- Two rails a year carry the seat of a one-person aircraft and all that is bolted round it. The seat should sit low.
- Datum: the rail's middle; x toward the rear. All bolts are vertical.
- Ends: floor rails, 50 mm wide, pass underneath at 45 degrees; M10 at x = ±548.
- Footwell: the floor hangs from an M8 at x = -300.
- Seat: M8 at x = -40 and 110, which also carry the floor.
- Belt anchor bar underneath: M10 at x = 245.
- Electronics tray on top: M8 at x = 290 and 480.
- Pilot of 90 kg, shared by two rails, at 2.5 g in a firm landing: 1.1 kN a rail.
- Outdoors, dry.

Taking the whole 1.1 kN at the middle of the 1,096 mm span gives 302 N m, which is more than two seat bolts would cause. A 40 x 40 x 2 mm tube keeps 2,585 mm³ at a drilled section, so the stress is at most 117 MPa. That is half the yield of 6061-T6. A 50 mm tube would be stronger but would raise the pilot by 10 mm.

Under the pilot's weight alone the rail sags about 2.4 mm.

It is sawn to 1,140 mm, which leaves 22 mm past the end bolts. All eight holes are 15 mm, drilled in one jig, and take one size of bonded crush sleeve for both M8 and M10. The closest pair, at 245 and 290 mm, keeps 30 mm of wall between them. The rail is powder coated.

The part in CadQuery (millimetres):

```python
"""Seat rail."""

from math import sqrt
import cadquery as cq

BEAM_AT = 475  # middle to a beam's centre line
SLEEVE_HOLE = 15
SEAT_TUBE, SEAT_TUBE_WALL, SEAT_RAIL_LENGTH = 40, 2, 1140
SEAT_RAIL_AT = 300  # where a seat rail crosses a floor rail
SEAT_RAIL_Y = (BEAM_AT + SEAT_RAIL_AT) / sqrt(2)
SEAT_BOLTS, FOOTWELL_BOLT = (-40, 110), -300  # each goes on through a spacer and carries the floor
BELT_BAR_Y = 245
TRAY_BOLTS = (290, 480)

holes = [-SEAT_RAIL_Y, SEAT_RAIL_Y, FOOTWELL_BOLT, *SEAT_BOLTS, BELT_BAR_Y, *TRAY_BOLTS]

tube = (
    cq.Workplane("YZ")
    .rect(SEAT_TUBE, SEAT_TUBE)
    .rect(SEAT_TUBE - 2 * SEAT_TUBE_WALL, SEAT_TUBE - 2 * SEAT_TUBE_WALL)
    .extrude(SEAT_RAIL_LENGTH / 2, both=True)
)
drills = (
    cq.Workplane("XY")
    .pushPoints([(x, 0) for x in holes])
    .circle(SLEEVE_HOLE / 2)
    .extrude(SEAT_TUBE, both=True)
)

result = tube.cut(drills)
```
